Two crank wheels and a yoke drive a toy walker's legs; this part closes them in and keeps the yoke on its pins. Measure from the lower crank's axis (x across, to the left as seen from outside this part, y up) and in depth from the joint face of the gear frame.

The wheels are 25.4 mm across, at (0, 0) and (-14.3, 23.3). The yoke's back runs 11.4 mm deep. Its 12 mm wide stem leaves downward and moves 7 mm each way. The whole yoke also rises and falls 3 mm, so its head sweeps 13.7 mm round the upper crank's axis. Its arm, 8.8 mm wide, slants at mid stroke from (-1, 7) to (-14.3, 22.3). Three 2.6 mm tapping screws, driven from your side, hold the part. The one at (-18.2, 5.6) bites in the frame; those at (15.8, 11.2) and (-26.2, 36.9) pass through 4.75 mm holes in the frame and bite in spigots of the gear cover behind it. The frame's bracket for the clutch shaft stands 7.5 mm deep round (0, 16), with ribs that reach 13 mm from there, upward and toward +x.

The part also carries this side of the drive on two turret posts. Their tops are at y = 14, at x = -17 and 4.5, 17.8 mm deep, with upright 2.6 mm screws. Near y = 6 the turret's floor comes within 14.1 mm of the joint face. The legs push back with up to 56 N. Greased inside. 100,000 a year.

No shaft runs in this part, so ABS will do, moulded as an open tray that parts at its rim. The back plate is 1.8 mm thick and its inside lies 11.6 mm deep, 0.2 mm behind the yoke. The yoke therefore cannot leave its pins. The outer face is at 13.4 mm, which passes the turret's floor.

The side wall, 1.5 mm thick, follows the two wheels and three screw posts in one smooth band, with one more round corner at (-0.4, 32.9) to clear the upper wheel and the bracket. Below y = -1.4 it is cut away over ±16.8 mm. The stem sweeps ±13 mm there, so it swings free while the back plate still covers the lower crank. The screw heads sink down the posts until 1.5 mm of plastic is left under them. All three posts are 7.0 mm across at the root, with 0.8 mm of wall round the heads. The yoke's arm thus passes the post at (-18.2, 5.6) by 0.4 mm, while the play of its pins, eccentric and bearings lets it come about 0.25 mm nearer. A 7.6 mm post would leave it only 0.1 mm, so it could rub.

Two feet reach out from the back to the turret's posts. Each is a 2.1 mm plate between two tapered cheeks, which stiffen it against the legs' push. The screw slots are open at the end, so they draw with the mould and need no side core.

CAD program (build123d, mm):

```python
"""Crank cover. Holds the yoke (here also called the rod) on its cranks; open below for its foot.

The lower crank's axis is at x = 0, y = 132, the joint face at z = 7.5, and depth runs toward -z.
"""

import cmath
import math
from typing import NamedTuple
from build123d import *

ADD, CUT = Mode.ADD, Mode.SUBTRACT
WALL, DRAFT, FINE_DRAFT = 1.8, 1.0, 0.6


class Screw(NamedTuple):
    """A pan-head screw for plastics and the holes that it needs."""
    d: float
    head: float
    high: float
    pilot: float
    clear: float
    recess: float
    boss: float


LARGE = Screw(2.6, 4.9, 2.16, 2.1, 2.8, 5.4, 5.6)
FINE = 0.6
COARSE = 0.8
MOTOR_Z = 8
PINION_Z = 10
WHEEL_Z = 36
CLUTCH_Z = 40
CRANK_Z = 30
FIRST = FINE * (MOTOR_Z + WHEEL_Z) / 2
SECOND = FINE * (PINION_Z + CLUTCH_Z) / 2
LAST = COARSE * (PINION_Z + CRANK_Z) / 2


def turn(degrees):
    return cmath.rect(1, math.radians(degrees))


def xy(v):
    return v.real, v.imag


def meet(a, ra, b, rb):
    """The point ra from a and rb from b, right of the line from a to b."""
    d = abs(b - a)
    along = (ra**2 - rb**2 + d**2) / (2 * d)
    return a + (b - a) / d * complex(along, -math.sqrt(ra**2 - along**2))


LOWER_CRANK = 132j
GAIT_CLUTCH = LOWER_CRANK + LAST * 1j
UPPER_CRANK = GAIT_CLUTCH + LAST * turn(153)  # 13 of the 40 common pitches from the lower one, so both pins keep in phase
GAIT_ROTOR = -7.5 + 163.2j
GAIT_GEAR = meet(GAIT_CLUTCH, SECOND, GAIT_ROTOR, FIRST)
CASE_BACK = -5.9
FRAME_FACE = 7.5
CASE_SCREWS = [15.8 + 143.2j, -26.2 + 168.9j, -18.2 + 137.6j]
CASE_FEET, CASE_FOOT_Z = [(-10.3, -17), (-10.3, 4.5), (26.5, 11)], 146


def outline(points):
    """A face from corners (x, y) or (x, y, radius)."""
    corners = [complex(p[0], p[1]) for p in points]
    ends, edges = [], []
    for k, p in enumerate(points):
        c, r = corners[k], p[2] if len(p) > 2 else 0
        u, v = corners[k - 1] - c, corners[(k + 1) % len(points)] - c
        u, v = u / abs(u), v / abs(v)
        half = abs(cmath.phase(v / u)) / 2
        ends.append((c + u * r / math.tan(half), c + (u + v) / abs(u + v) * r * (1 / math.sin(half) - 1), c + v * r / math.tan(half)) if r else (c, None, c))
    for k, (a, mid, b) in enumerate(ends):
        if mid is not None:
            edges.append(Edge.make_three_point_arc(xy(a), xy(mid), xy(b)))
        edges.append(Edge.make_line(xy(b), xy(ends[(k + 1) % len(ends)][0])))
    face = Face(Wire(edges))
    return face if face.normal_at().Z > 0 else -face


def box(x0, y0, x1, y1, r=0):
    return [(x0, y0, r), (x1, y0, r), (x1, y1, r), (x0, y1, r)]


def band(circles, grow=0):
    """The face inside a band that is drawn anticlockwise round circles (centre, radius)."""
    circles = [(complex(c), r + grow) for c, r in circles]
    pairs = list(zip(circles, circles[1:] + circles[:1]))
    ways = [cmath.phase(b - a) - math.acos((ra - rb) / abs(b - a)) for (a, ra), (b, rb) in pairs]
    edges = []
    for k, ((a, ra), (b, rb)) in enumerate(pairs):
        sweep = (ways[k] - ways[k - 1]) % math.tau
        edges.append(Edge.make_three_point_arc(*(xy(a + cmath.rect(ra, ways[k - 1] + sweep * f)) for f in (0, 0.5, 1))))
        edges.append(Edge.make_line(xy(a + cmath.rect(ra, ways[k])), xy(b + cmath.rect(rb, ways[k]))))
    return Face(Wire(edges))


def prism(face, z0, z1, draft=DRAFT):
    """The face as it is at z0, drawn to z1 and narrowing by the draft."""
    face = face if isinstance(face, (Face, Compound)) else outline(face)
    way = Vector(0, 0, abs(z1 - z0))
    solid = Solid.extrude_taper(face, way, draft) if draft else Solid.extrude(face, way)
    return Pos(0, 0, z0) * (solid if z1 > z0 else solid.mirror(Plane.XY))


def pad(face, z0, z1, mode=ADD, draft=DRAFT):
    add(prism(face, z0, z1, draft), mode=mode)


def peg(at, d, z0, z1, draft=FINE_DRAFT):
    """A round boss or core pin, d across at z0 and narrowing toward z1."""
    at, high = xy(at) if isinstance(at, complex) else at, abs(z1 - z0)
    plane = Plane((*at, z0), x_dir=(1, 0, 0), z_dir=(0, 0, z1 - z0))
    return Solid.make_cone(d / 2, d / 2 - high * math.tan(math.radians(draft)), high, plane) if draft else Solid.make_cylinder(d / 2, high, plane)


def boss(at, d, z0, z1, draft=FINE_DRAFT, mode=ADD):
    """At one place, or at each of a list."""
    add([peg(place, d, z0, z1, draft) for place in (at if isinstance(at, list) else [at])], mode=mode)


def hole(at, d, z0, z1, draft=0):
    boss(at, d, z0, z1, draft, CUT)


def stack(levels):
    """A faceted solid through outlines (z, corners)."""
    return Solid.make_loft([Pos(0, 0, z) * outline(corners).outer_wire() for z, corners in levels], ruled=True)


CRANK_ROOM = [(LOWER_CRANK, 13.2), (CASE_SCREWS[0], 2.3), (GAIT_GEAR - 6 + 3j, 6), (CASE_SCREWS[1], 2.3), (UPPER_CRANK, 13.9), (CASE_SCREWS[2], 2.3)]
CASE_WALL = 1.5


def case_foot(x, y, root):
    """A forked foot with two cheeks; it reaches along the mould's pull from the case's face at z = root to a screw at z = x. Its y is the program's x."""
    way, z0 = math.copysign(1, x - root), CASE_FOOT_Z
    pad(box(y - 4.3, z0 - 0.02, y + 4.3, z0 + 2.1), root - way * 0.3, x + way * 3, draft=FINE_DRAFT)
    for side in (y - 3.5, y + 3.5):
        add(stack([(z, box(side - t, z0 + 1, side + t, z0 + high)) for z, t, high in ((root - way * 0.3, 0.7, 6), (x + way * 2.8, 0.6, 2.4))]))
    add(Solid.extrude(Plane(origin=(y, z0 - 1, x), x_dir=(0, 0, way), z_dir=(0, 1, 0)) * band([(0j, LARGE.clear / 2), (5, LARGE.clear / 2 + 0.1)]), (0, 4, 0)), mode=CUT)


def rod_opening():
    return stack([(CASE_BACK + WALL, box(-16.8, 110, 16.8, 130.6)), (FRAME_FACE + 1, box(-17, 110, 17, 130.8))])


inner = CASE_BACK + WALL
with BuildPart() as cover:
    pad(band(CRANK_ROOM, CASE_WALL + 0.2), FRAME_FACE, CASE_BACK)
    pad(band(CRANK_ROOM, 0.2), FRAME_FACE, inner, CUT)
    add(rod_opening(), mode=CUT)
    for at in CASE_SCREWS:
        boss(at, LARGE.recess + 1.6, inner - 0.3, FRAME_FACE)  # slim, so that the rod's arm clears the last one
        hole(at, LARGE.recess, CASE_BACK, FRAME_FACE - 1.5, FINE_DRAFT)
        hole(at, LARGE.clear, 0, FRAME_FACE)
    for x, y in CASE_FEET[:2]:
        case_foot(x, y, CASE_BACK)

result = cover.part
```
